This housing holds the infrared obstacle sensor on top of a small drone. Its datum is the midpoint between two 1.7 mm screws, 8.4 mm apart, which stand 4.35 mm out of the flat top of a neck; a six-wire lead with its plug rises 5.9 mm ahead of them. Inside lies a circuit board of 19.6 × 22.6 × 0.8 mm, its underside 8.7 mm above the neck. Emitters sit under the board and receivers on top, and no light may pass from one side to the other. The front is closed by a 20 × 13 mm window, 1.2 mm thick, with a 1 mm plate behind it, whose lip covers the board's front edge. Side emitters look out left and right, 3.1 mm ahead of the datum and 8 mm up. A 3.4 mm optical plug enters the back, 11.5 mm up. It must take parcel handling and flight vibration; make 100,000 a year.

Board, plate and window can all enter from the front, so the head is a box with an open front. It is moulded in ABS with walls of about 1.2 mm, and is 22.6 mm wide, 15.5 mm high and 26.6 mm long, with a slightly raised frame round the window.

The board itself serves as the light barrier. Rails along both sides leave a slot for its 0.8 mm edge, which draft widens from 0.9 mm at the back to 1.35 mm at the front, and a ledge supports it at the back. Black glue in these joints stops stray light.

Two blocks, 4 mm wide, rise from the floor and give the screws holes about 5 mm deep. An opening ahead of them passes the lead. A shallow flat in the underside seats the head on its neck.

Each side eye is a short raised ring round a 2.7 mm hole. The cavity leaves rearward, so slides form the eyes and the underside, and a pin on the core makes the rear hole.

The part in CadQuery (millimetres):

```python
"""Turret head, in the drone's coordinates: the front faces -y, and the midpoint between the screws, on the neck's top, is (0, -1.5, 71.45)."""

import math
import cadquery as cq

WALL = 1.2
DRAFT = 1
SIDE_DRAFT = 0.55
FINE_DRAFT = 0.6  # ribs, pins, bores and long slides
PILOT_D = 1.35
HEAD_FRONT, HEAD_REAR, HEAD_HALF, HEAD_BOTTOM, HEAD_TOP, HEAD_R = -19.9, 6.7, 11.3, 71.4, 86.9, 4
HEAD_Z = (HEAD_BOTTOM + HEAD_TOP) / 2
SIDE_EYE_Y = -4.6
NECK_FRONT = -19
NECK_HALF = 9
TURRET_SCREWS = [(-4.2, -1.5), (4.2, -1.5)]
TURRET_LEAD_Y = -7.4
TURRET_BOARD, TURRET_BOARD_Z = (19.6, 22.6, 0.8), 80.1
HOOD_THICK = 1
ECHO_D, ECHO_Z = 3.4, 82.9

NECK_TOP = HEAD_BOTTOM + 0.05
WINDOW_Y = HEAD_FRONT + 0.3 + WALL  # the window's inner face
HOOD_Y = WINDOW_Y + HOOD_THICK
TURRET_BOARD_TOP = TURRET_BOARD_Z + TURRET_BOARD[2]


def lean(height, draft=DRAFT):
    return abs(height) * math.tan(math.radians(draft))


def rounded_rect(width, height, r):
    return cq.Sketch().rect(width, height).vertices().fillet(r)


def head_outline(y, grow=0):
    """The head's outline, grown all round, on the plane across y; it extrudes toward the front."""
    outline = rounded_rect(2 * (HEAD_HALF + grow), HEAD_TOP - HEAD_BOTTOM + 2 * grow, HEAD_R + grow)
    return cq.Workplane("XZ", origin=(0, y, HEAD_Z)).placeSketch(outline)


def head_room(wall=WALL):
    start, end = HEAD_FRONT - 1, HEAD_REAR - wall
    return head_outline(start, 0.05 - wall).extrude(start - end, taper=SIDE_DRAFT)


def side_eye_holes():
    hole = (
        cq.Workplane("YZ", origin=(HEAD_HALF - 3.1, SIDE_EYE_Y, HEAD_Z + 0.3))
        .circle(2.7 / 2)
        .extrude(4.6)
    )
    return hole.union(hole.mirror("YZ"))


def pilot(at, mouth, depth, d=PILOT_D):
    """The cored hole for a thread-forming screw, with a lead-in."""
    return (
        cq.Workplane("XZ", origin=(*at, mouth))
        .polyline([(0, 0), (d / 2 + 0.25, 0), (d / 2, 0.3), (d / 2, depth), (0, depth)])
        .close()
        .revolve(360, (0, 0), (0, 1))
    )


# shell, with a chamfered rear edge
shell_start, shell_shoulder = HEAD_FRONT + 1, HEAD_REAR - 0.8
shell_length = shell_shoulder - shell_start
head = head_outline(shell_start, 0.15).extrude(-shell_length, taper=SIDE_DRAFT)
head = head.union(
    head_outline(shell_shoulder, 0.15 - lean(shell_length, SIDE_DRAFT)).extrude(-0.8, taper=45)
)

# front rim
head = head.union(head_outline(HEAD_FRONT + 2.6, 0.35).extrude(2.6).faces("<Y").edges().chamfer(0.4))

# side eye bosses
eye_start, eye_end = HEAD_HALF - 0.5, HEAD_HALF + 1.4
eye_tip = 4.7 / 2 - lean(eye_end - eye_start, 2)
eye = (
    cq.Workplane("XY", origin=(0, SIDE_EYE_Y, HEAD_Z + 0.3))
    .polyline([
        (eye_start, 0),
        (eye_start, 4.7 / 2),
        (eye_end - 0.3, eye_tip),
        (eye_end, eye_tip - 0.3),
        (eye_end, 0),
    ])
    .close()
    .revolve(360, (0, 0), (1, 0))
)
head = head.union(eye).union(eye.mirror("YZ"))

head = head.cut(head_room())

# rails along both sides and the back, in which black glue seals the board against light, and ribs for the screws
inner_rear = HEAD_REAR - 0.6
for low, high in ((TURRET_BOARD_Z - 1.45, TURRET_BOARD_Z), (TURRET_BOARD_TOP + 0.1, TURRET_BOARD_Z + 2.35)):
    head = head.union(
        cq.Workplane("XZ", origin=(0, inner_rear, (low + high) / 2))
        .pushPoints([(-(HEAD_HALF - 1.5), 0), (HEAD_HALF - 1.5, 0)])
        .rect(2, high - low)
        .extrude(inner_rear - HOOD_Y, taper=SIDE_DRAFT)
    )
head = head.union(
    cq.Workplane("XZ", origin=(0, inner_rear, TURRET_BOARD_Z - 0.51))
    .rect(2 * (HEAD_HALF - 1), 0.98)
    .extrude(WALL + 0.7)
)
for x, y in TURRET_SCREWS:
    head = head.union(
        cq.Workplane("XZ", origin=(x, inner_rear, HEAD_BOTTOM + 2.7))
        .placeSketch(rounded_rect(4, 4.4, 0.8))
        .extrude(inner_rear - (y - 2), taper=FINE_DRAFT)
    )

head = head.cut(side_eye_holes())
for at in TURRET_SCREWS:
    head = head.cut(pilot(at, HEAD_BOTTOM, 5))

# hatch for the lead
head = head.cut(
    cq.Workplane("XY", origin=(0, TURRET_LEAD_Y, HEAD_BOTTOM - 0.5))
    .placeSketch(rounded_rect(8.4, 5, 1))
    .extrude(WALL + 0.9, taper=DRAFT)
)

# echo hole through the rear wall
head = head.cut(
    cq.Workplane("XZ", origin=(0, HEAD_REAR, ECHO_Z))
    .circle((ECHO_D + 0.1) / 2)
    .extrude(WALL + 1)
)

# flat seat on the neck
head = head.cut(
    cq.Workplane("XY", origin=(-NECK_HALF, NECK_FRONT + 0.6, HEAD_BOTTOM - 1))
    .box(2 * NECK_HALF, HEAD_REAR + 1 - (NECK_FRONT + 0.6), NECK_TOP - (HEAD_BOTTOM - 1), centered=False)
)

result = head
```
